- Carries a robot's wrist ahead of its elbow and rolls about its own length. Every gram loads the elbow.
- Datum: root face; distances run forward along the axis.
- Root: spigot 76 × 3.5 mm and eleven M4 threads on a 92 mm circle, 30° apart with none at the top. On the same circle stands a locating pin's head, 5 mm across and 5 long, 15° right of the bottom as seen from the elbow.
- Wrist fork: face at 376, 76 mm across, with a 34.98 mm seat in which a bearing lies 4 mm deep. Four M6 screws come through at (±13, ±29), and a 6 mm hole at (0, 29) takes the head of a locating pin with a 5 mm shank.
- A 20 mm tube spins inside.
- A cover ring slides on from the front, up to the root: bore 100.1, front hole 83.5 with a notch 23 wide at the top, front face at 43. An M3 screw holds it from above, at 5.5.
- Users' hose clamps need M6 threads on top, at 120 and 282.
- Peak at the root: 350 N m bending, 98 N m torque.
- 400 needed yearly.

Bending and torque together suit a round tube, and low weight suits aluminium. A356 is sand cast round one core, since the bore is narrow at one end and wide in the middle. Both ends are then turned.

The tube tapers from 82 to 76 mm with a wall of about 5.5 mm. Its most loaded section is the turned neck at the root, 81 mm outside and 70 inside: 350 N m / 23,000 mm³ = 15 MPa.

The root flange is 100 × 11 mm. Ahead of it the neck leaves 2 mm beside the M4 heads. At the front the bore closes to 29 mm, which gives the M6 threads 16 mm of depth. A 3.9 mm spigot centres the fork and stops 0.1 mm short of the bearing.

The hose lugs are 17 mm across, so that the ring's notch passes over them. A 21 mm block on top then fills that notch.

The model, in build123d:

```python
"""Forearm. The origin is the wrist's centre, and the root face lies at y = 526; forward is -Y, up is +Z."""

import math
from dataclasses import dataclass
from functools import cache
from build123d import *

X, Y, Z = Vector(1, 0, 0), Vector(0, 1, 0), Vector(0, 0, 1)
ORIGIN = Vector(0, 0, 0)
PITCH = {3: 0.5, 4: 0.7, 5: 0.8, 6: 1.0, 8: 1.25, 10: 1.5}  # metric coarse threads
CLEAR = {3: 3.4, 4: 4.5, 5: 5.5, 6: 6.6, 8: 9, 10: 11}  # clearance holes
SINK = {3: 6, 4: 8, 5: 10, 6: 11, 8: 14, 10: 18}  # their counterbores
FIT = 0.03  # a spigot or shaft is this much under its bore
SEAT_GRIP = 0.02
LEAD = 0.5  # lead-in chamfer
JIG_POINT = 118  # the point of the twist drills that go through a jig
STOCK = 3  # machining stock on castings
DRAFT = 1.2


def across(axis, at=0.0):
    """The plane square to an axis: (y, z) across X, (x, z) across Y, (x, y) across Z."""
    axis = Vector(*(abs(v) for v in axis))
    origin = axis * at if isinstance(at, (int, float)) else Vector(at)
    return Plane(origin, x_dir=Y if axis == X else X, z_dir=-Y if axis == Y else axis)


def polar(radius, angle):
    return radius * math.cos(math.radians(angle)), radius * math.sin(math.radians(angle))


def spots(axis, at, points):
    return [across(axis, at).from_local_coords(p) for p in points]


def ring(axis, at, circle, count, start=0.0, without=()):
    """Points on a bolt circle."""
    return spots(axis, at, [polar(circle / 2, start + 360 * k / count) for k in range(count) if k not in without])


def rounded(corners):
    """A polygon of corners (u, v) or (u, v, radius)."""
    face = Face(Wire.make_polygon([c[:2] for c in corners]))
    for c in corners:
        if len(c) > 2:
            face = face.fillet_2d(c[2], [face.vertices().sort_by_distance(c[:2])[0]])
    return face if face.normal_at().Z > 0 else -face


def prism(outline, axis, start, end, draft=0.0):
    """An outline across an axis, drawn from start to end; with draft it narrows toward the end."""
    face, way = across(axis, start) * outline, axis * (end - start)
    if draft:
        return Solid.extrude_taper(face if face.normal_at().dot(way) > 0 else -face, way, draft)
    return Solid.extrude(face, way)


def between(axis, low, high, pull, reach=200):
    """The room between two places on an axis; it narrows away from the mould's parting, for draft."""
    fall, plane = reach * math.tan(math.radians(DRAFT)), Plane(ORIGIN, x_dir=axis, z_dir=axis.cross(pull))
    section = rounded([(low, 0), (low + fall, -reach), (high - fall, -reach), (high, 0), (high - fall, reach), (low + fall, reach)])
    return Solid.extrude(plane.offset(-1000) * section, plane.z_dir * 2000)


def turned(profile, axis=Z, centre=ORIGIN):
    """A profile of corners (radius, height) or (radius, height, fillet), revolved about an axis."""
    plane = Plane(centre, x_dir=across(axis).x_dir, z_dir=axis)
    return Solid.revolve(plane * (Plane.XZ * rounded(profile)), 360, Axis(centre, axis))


def rod(diameter, axis, start, end, centre=ORIGIN):
    return Solid.make_cylinder(diameter / 2, abs(end - start), Plane(Vector(centre) + axis * min(start, end), z_dir=axis))


def toward(point, way, x_dir=None):
    """The place of a piece whose own z points along way."""
    return Plane(point, x_dir=x_dir or across(way).x_dir, z_dir=way).location


@dataclass
class Holes:
    """Holes that are drilled, tapped (d is the thread) or reamed; sink (diameter, depth) is a counterbore."""
    name: str
    way: Vector
    points: list
    kind: str
    d: float
    depth: float
    through: bool = False
    sink: tuple = None
    above: float = 0
    spare: float = 1.5  # the drill goes this much deeper than the reamer, and at least so much deeper than the tap
    fine: float = None  # pitch, if not the coarse one
    tip: float = 140  # the angle of the drill's point

    @property
    def pitch(self):
        return self.fine or PITCH.get(self.d, 0)

    @property
    def drill(self):
        return {"drill": self.d, "ream": self.d - 0.2, "tap": round(self.d - self.pitch + 0.001, 1)}[self.kind]

    @property
    def drill_depth(self):
        return self.depth + (0 if self.through else {"drill": 0, "ream": self.spare, "tap": max(3 * self.pitch, self.spare)}[self.kind])

    def solids(self):
        mouth = [(self.sink[0] / 2, self.above), (self.sink[0] / 2, -self.sink[1]), (self.d / 2, -self.sink[1])] if self.sink else [(self.d / 2, self.above)]
        pilot = [(self.drill / 2, -self.depth), (self.drill / 2, -self.drill_depth)] if self.drill_depth > self.depth else []
        point = 0 if self.through else self.drill / 2 / math.tan(math.radians(self.tip / 2))
        profile = [(0, self.above), *mouth, (self.d / 2, -self.depth), *pilot, (0, -self.drill_depth - point)]
        return [turned(profile, self.way, p) for p in self.points]

    def heads(self):
        """Where the heads of screws in these holes bear."""
        return [toward(p - self.way * (self.sink[1] if self.sink else 0), self.way) for p in self.points]

    def threads(self):
        return [{"male": False, "d": self.d, "pitch": self.pitch, "from": list(p), "to": list(p - self.way * self.depth)} for p in self.points]


def tapped(name, way, points, size, depth, **more):
    return Holes(name, way, points, "tap", size, depth, **more)


def bolted(name, way, points, size, depth, sunk=0.0, **more):
    """Clearance holes right through, counterbored if sunk."""
    return Holes(name, way, points, "drill", CLEAR[size], depth, through=True, sink=(SINK[size], sunk) if sunk else None, **more)


def dowel_hole(way, at, circle, angle, d, depth, **more):
    """For the dowel that clocks a joint: on its bolt circle, in the face that looks along way."""
    return Holes("dowel", way, ring(way, at, circle, 1, angle), "ream", d, depth, **more)


DIAMOND_PINS = {4: (5, 5), 5: (6, 6), 6: (8, 8), 8: (10, 10), 10: (12, 10)}  # shank: diameter of the head, and length of each


def head_room(shank):
    """Diameter and depth of the hole for a diamond pin's head; its floor keeps the pin in."""
    diameter, length = DIAMOND_PINS[shank]
    return diameter, length + 0.1


def seat_of(bearing):
    return bearing[1] - SEAT_GRIP


def machine(*features):
    """Takes machined features off the part that is being built."""
    for feature in features:
        solids = feature.solids()
        for group in [solids] if isinstance(feature, Holes) else [[s] for s in solids]:
            add(group, mode=Mode.SUBTRACT)


FOREARM_LENGTH = 720
ADAPTER = dict(diameter=99, back=-174, front=-194, spigot=76, circle=92, bore=22, boss=72)
TUBE_BEARING = (15, 35, 11)
ROOT_Y = FOREARM_LENGTH + ADAPTER["front"]
ROOT_FLANGE, ROOT_NECK = (100, 11), (81, 22)  # diameter, reach from the root face; the neck is turned for the screws' heads and their driver
COLLAR = dict(diameter=104, front=-237, back=-190, lip=4, hole=83.5, edge=2)  # the cover ring; its front and back, like the adapter's, count from the elbow at y = 720
COLLAR_KEY = (21, 8, 48)  # the block on top of the forearm that fills the notch in the collar's lip: width, length, height
TUBE_DIAMETERS, TUBE_WALL, JOINT_Y = (82, 76), 5.5, 150
TUBE_LUGS, LUG = [(406, 48.5), (244, 47)], 17  # y and height of the dress lugs; their diameter
FORK_SCREWS = [(x, z) for x in (-13, 13) for z in (-29, 29)]
ROOT_BOLTS = bolted("root screws", -Y, ring(Y, ROOT_Y - ROOT_FLANGE[1], ADAPTER["circle"], 12, 90, without=[0]), 4, ROOT_FLANGE[1])
COLLAR_Y, COLLAR_SCREW_Y = FOREARM_LENGTH + COLLAR["front"], ROOT_Y - ROOT_FLANGE[1] / 2
COLLAR_TAP = tapped("collar screw", Z, [Vector(0, COLLAR_SCREW_Y, ROOT_FLANGE[0] / 2)], 3, 7.5, above=0.5)
FORK_TAPS = tapped("fork screws", -Y, spots(Y, JOINT_Y, FORK_SCREWS), 6, 16)
FORK_DOWEL, ROOT_PIN_ANGLE = [(0, 29)], 255
NECK_BORE, SPIGOT_LENGTH, ROOT_RECESS = 29, 3.9, 4  # the spigot ends 0.1 short of the tube's bearing
JOINT_EDGE = [(TUBE_DIAMETERS[1] / 2 - LEAD, JOINT_Y), (TUBE_DIAMETERS[1] / 2 + 1, JOINT_Y + LEAD + 1)]  # chamfer at the seam to the fork
FORK_PIN = Holes("fork dowel", -Y, spots(Y, JOINT_Y, FORK_DOWEL), "ream", 5, 8, spare=0)
FOREARM_HOLES = [ROOT_BOLTS, FORK_TAPS, COLLAR_TAP, FORK_PIN, dowel_hole(Y, ROOT_Y, ADAPTER["circle"], ROOT_PIN_ANGLE, *head_room(4), spare=0, tip=JIG_POINT),
                 *[tapped("dress lug", Z, [Vector(0, y, top)], 6, 8, above=1) for y, top in TUBE_LUGS]]


@cache
def forearm_pattern():
    """The forearm's outside as cast; it parts at z = 0."""
    flange, (root, neck) = ROOT_FLANGE[0] / 2 + 2, TUBE_DIAMETERS
    shoulder, (width, length, height) = ROOT_Y - ROOT_FLANGE[1] - 2, COLLAR_KEY
    with BuildPart() as forearm:
        add(turned([(0, JOINT_Y - SPIGOT_LENGTH - STOCK), (neck / 2, JOINT_Y - SPIGOT_LENGTH - STOCK), (root / 2, ROOT_Y - ROOT_NECK[1] + 1), (root / 2 + 1.5, ROOT_Y - ROOT_NECK[1] + 4),
                    (root / 2 + 1.5, shoulder - 1, 2), (flange, shoulder), (flange, ROOT_Y + STOCK), (0, ROOT_Y + STOCK)], Y))
        add(between(Y, JOINT_Y - SPIGOT_LENGTH - STOCK + 0.1, ROOT_Y + STOCK - 0.1, Z), mode=Mode.INTERSECT)
        for y, top in TUBE_LUGS:
            add(turned([(0, 30), (LUG / 2 + 2, 30), (LUG / 2, top, 2), (0, top)], Z, Y * y))
            fillet(forearm.edges(Select.NEW), 4)
        with BuildPart() as key:
            add(prism(Pos(0, COLLAR_Y + length / 2 - 0.2) * Face.make_rect(width, length), Z, root / 2 - 4, height, DRAFT))
            fillet(key.edges().filter_by(Axis.Y).group_by(Axis.Z)[-1], 2.5)
    return forearm.part


@cache
def forearm_cores():
    """The bore, with a thick end for the fork's screws."""
    (root, neck), small = (d / 2 - TUBE_WALL for d in TUBE_DIAMETERS), NECK_BORE / 2 - 2
    with BuildPart() as bore:
        add(turned([(0, JOINT_Y - 40), (small, JOINT_Y - 40), (small, JOINT_Y + 20), (neck, JOINT_Y + 30, 6), (root, COLLAR_Y), (ADAPTER["spigot"] / 2 - 3, ROOT_Y - ROOT_NECK[1]),
                    (ADAPTER["spigot"] / 2 - 3, ROOT_Y + 40), (0, ROOT_Y + 40)], Y))
        for y, top in TUBE_LUGS:
            add(rod(LUG, Z, top - 18, top, Y * y), mode=Mode.SUBTRACT)
    return [bore.part]


spigot, tip, flange, shoulder = (seat_of(TUBE_BEARING) - FIT) / 2, JOINT_Y - SPIGOT_LENGTH, ROOT_FLANGE[0] / 2, ROOT_Y - ROOT_FLANGE[1]
with BuildPart() as forearm:
    add(forearm_pattern())
    add(forearm_cores(), mode=Mode.SUBTRACT)
    add(turned([(0, tip - 5), (50, tip - 5), (50, JOINT_EDGE[1][1]), *JOINT_EDGE[::-1], (spigot, JOINT_Y), (spigot, tip + LEAD), (spigot - LEAD, tip), (NECK_BORE / 2, tip), (NECK_BORE / 2, JOINT_Y + 24), (0, JOINT_Y + 24)], Y), mode=Mode.SUBTRACT)
    add(turned([(ROOT_NECK[0] / 2, ROOT_Y - ROOT_NECK[1]), (70, ROOT_Y - ROOT_NECK[1]), (70, ROOT_Y + 5), (0, ROOT_Y + 5), (0, ROOT_Y - ROOT_RECESS), (ADAPTER["spigot"] / 2, ROOT_Y - ROOT_RECESS),
                (ADAPTER["spigot"] / 2, ROOT_Y - LEAD), (ADAPTER["spigot"] / 2 + LEAD, ROOT_Y), (flange, ROOT_Y), (flange, shoulder), (ROOT_NECK[0] / 2, shoulder)], Y), mode=Mode.SUBTRACT)
    machine(*FOREARM_HOLES)

result = forearm.part
```
